Inductive switches tell a robot's controller when an axis is at home or clear of the mould. Each needs a target to look at. One target has to serve two mounting places.

- Both places have two M4 threads, 16 mm apart along the travel. Measure from the point midway between them.
- Place one is a steel beam. The switch looks straight down at that point, its face 12 mm above the beam.
- Place two is an aluminium arm. The switch looks along the surface, square to the travel. Its axis is 8 mm above the surface and its face 8 mm from the line of the threads.
- The switch is M12 and senses steel at up to 4 mm. Leave a gap of 1.5 to 3 mm.
- It should stay on for at least 20 mm of travel.
- No load but its own weight. 1200 a year.

The target must be steel, since the switch's 4 mm range is for steel. I saw it from S235 flat bar, 12 × 10 mm, 30 mm long.

Both cross-section sizes come from the switch. A height of 10 mm leaves a 2 mm gap under the face that stands 12 mm above the beam. The beam itself is then 12 mm away, well out of range. A width of 12 mm puts the side 6 mm from the screw line, so the switch on the arm also has 2 mm. There the 10 mm height covers only about two thirds of the switch's face, so the switching has to be tested. The 30 mm length gives more than the 20 mm of signal asked for.

Two M4 cap screws hold it. Their heads are 4 mm high and sit in counterbores 4.5 mm deep, so nothing stands up into the gap. Blackening is enough in a dry hall and doesn't change the sizes.

CAD program (FreeCAD, mm):

```python
"""Dog."""

import FreeCAD as App
import Part
from FreeCAD import Vector

DOG_L = 30
DOG_W = 12
DOG_T = 10
CLEAR = 4.5
COUNTERBORE = 8
GRIP = 5.5
SUNK = 4.5

dog = Part.makeBox(DOG_L, DOG_W, DOG_T, Vector(-DOG_L / 2, -DOG_W / 2, 0))
for x in (-8, 8):
    dog = dog.cut(Part.makeCylinder(CLEAR / 2, GRIP, Vector(x, 0, 0)))
    dog = dog.cut(Part.makeCylinder(COUNTERBORE / 2, SUNK, Vector(x, 0, GRIP)))

result = dog
Part.show(result)
```
